At the front of each rubber track on a mower, a narrow wheel guides and tensions the belt. This piece is its running disc; hub and bearings are made separately. All radii are from the axle.

- The track's steel cores run on the disc at radius 77 mm.
- Guide horns stand on each side of the running line, 16 mm apart.
- The steel hub is 59 mm in outside diameter. The joint to it is permanent.
- When the machine stands on two wheels, 840 N can press on any point of the rim.
- Steel runs on steel in mud and grit, at walking pace.
- Mass matters, as the machine is loaded by ramp.
- 800 a year.

Running between horns 16 mm apart calls for a flat, narrow wheel. A 12 mm plate leaves 2 mm on each side and gives the cores a broad edge to roll on. Mild steel S235 welds easily to the hub, and the laser cuts the whole outline, so nothing needs turning.

The disc is 154 mm across. Its bore is 59.4 mm, 0.2 mm clear all round, so it slips over the hub for welding.

Five windows take out about 0.5 kg. They leave a 13 mm rim, five 18 mm spokes and a ring nearly 12 mm wide for the weld. Between spokes the rim spans about 70 mm. As a beam with fixed ends it sees 840 x 70 / 8 = 7,350 N mm, or 22 MPa. The window corners are rounded to 6 mm.

The model, in build123d:

```python
"""Idler disc."""

from functools import cache
from build123d import *

CORE_H = 7
IDLER_R = 84
IDLER_T = 12
WHEEL_HUB_D = 59


@cache
def make_idler_disc():
    """Runs on the track's cores, between the guide horns."""
    with BuildPart() as idler:
        with BuildSketch():
            Circle(IDLER_R - CORE_H)
            with BuildSketch(mode=Mode.SUBTRACT) as windows:
                Circle(IDLER_R - CORE_H - 13)
                Circle(WHEEL_HUB_D / 2 + 12, mode=Mode.SUBTRACT)
                with PolarLocations(IDLER_R / 2, 5):
                    Rectangle(IDLER_R, 18, mode=Mode.SUBTRACT)
                fillet(windows.vertices(), 6)
            Circle(WHEEL_HUB_D / 2 + 0.2, mode=Mode.SUBTRACT)
        extrude(amount=IDLER_T / 2, both=True)
    return idler.part


result = make_idler_disc()
```
